This piece holds a mower's wheel gearmotor in the side of the chassis and keeps water out. Origin on the axle; z points outward from the chassis' seat face.

- Chassis: a 64 mm square frame at z 0; four screw bosses at ±24, ±24, with faces at z 6; a round seat, 49.4 mm bore down to z -3.8, then 47.4, with a 20 degree lead-in. A 47 x 1.5 O-ring seals there.
- Gearmotor: 42 mm body, face at z 16, 18 x 2 pilot, four M4 holes on 35 mm. Its screws are M4 x 10 with cap heads, each on a bonded seal, 4.5 x 7 x 1. Its face may reach 70 °C.
- Shaft: 10 mm, with a 10 x 22 x 7 lip seal.
- Wheel: inner face at z 26, recessed to z 29 inside a 17 mm radius.

The wheel loads the shaft with 160 N at z 42; torque peaks at 5 N m. Make 60,000 a year.

A warm motor clamped by four screws would make PP creep, so I choose nylon with 30% glass, moulded.

The body is a 64 mm square box with 2.4 mm walls and a 3 mm plate from z 16 to 19, to which the motor is screwed. Posts run from the plate down to the chassis' bosses, so the screws squeeze solid columns and don't bend the plate. The wheel's moment is 160 N x 42 mm = 6.7 N m; over the 56 mm from the frame's edge to the far pair of screws, each takes about 60 N.

Inward, a spigot reaches to z -9 round the motor. It leaves 1.2 mm for the 1.5 mm cord, a squeeze of about 20%, and its shoulder at z -1.4 pushes the ring past the lead-in.

Outward, a boss holds the lip seal in a bore slightly under 22 mm. It ends at z 26.3, inside the wheel's recess with 2.7 mm to spare.

The motor's screws pass through the plate inside the O-ring, so their 4.5 mm holes would let water in; the bonded seals under their heads close them. With the 1 mm seal and a 4 mm head they end at z 24, 2 mm short of the wheel.

The model, in CadQuery:

```python
"""Axle housing. Carries a gearmotor and its shaft seal; its shoulder pushes the O-ring past the seat's lead-in. z runs outward from the chassis' seat face."""

import math
import cadquery as cq

WALL = 3
SEAT_X, HOUSING_X, HOUSING_SIDE, HOUSING_SCREW = 128, 147, 64, 24
RING_GROOVE = (1.4, 3.8)
GEARMOTOR_PCD = 35
MOTOR_FACE = HOUSING_X - WALL
LARGE = (2.7, 3.9, 8)


def slope(angle):
    return math.tan(math.radians(angle))


def prism(side, r, height, draft=1):
    """A rounded square drawn from its root at z = 0; it narrows by the draft."""
    profile = cq.Sketch().rect(side, side).vertices().fillet(r)
    return cq.Workplane("XY").placeSketch(profile).extrude(height, taper=draft)


def turned(profile):
    """A body of revolution about z from corners (r, z)."""
    return cq.Workplane("XZ").polyline(profile).close().revolve(360, (0, 0, 0), (0, 1, 0))


face, top, shoulder = MOTOR_FACE - SEAT_X, HOUSING_X - SEAT_X, -RING_GROOVE[0]
screws = [(x, y) for x in (-HOUSING_SCREW, HOUSING_SCREW) for y in (-HOUSING_SCREW, HOUSING_SCREW)]
inside = cq.Workplane("XY", origin=(0, 0, face))
outside = cq.Workplane("XY", origin=(0, 0, top))

housing = (
    prism(HOUSING_SIDE, 6, top)
    .faces(">Z").edges().fillet(2)
    .union(turned([(0, top), (13.5, top), (13.4, top + 7.3), (0, top + 7.3)]))
    .cut(prism(HOUSING_SIDE - 2 * 2.4, 6 - 2.4, face))
    .union(turned([(21.1, face), (21.5, -9), (23, -9), (23.45, -8), (23.55, shoulder), (24.6, shoulder), (24.9, face)]))
    .union(inside.pushPoints(screws).circle(7.6 / 2).extrude(6 - face, taper=0.6))
)

# A cored hole has its diameter half way down.
bore = LARGE[1] + (top - 6) * slope(0.65)
housing = (
    housing
    .cut(inside.circle(18.1 / 2).extrude(top - face))
    .cut(turned([(0, top), (10.86, top), (10.94, top + 6.6), (11.3, top + 7.3), (0, top + 7.3)]))
    .cut(outside.pushPoints(screws).circle(bore / 2).extrude(6 - top, taper=0.65))
    .cut(inside.polarArray(GEARMOTOR_PCD / 2, 0, 360, 4).circle(4.5 / 2).extrude(top - face))
)

result = housing
```
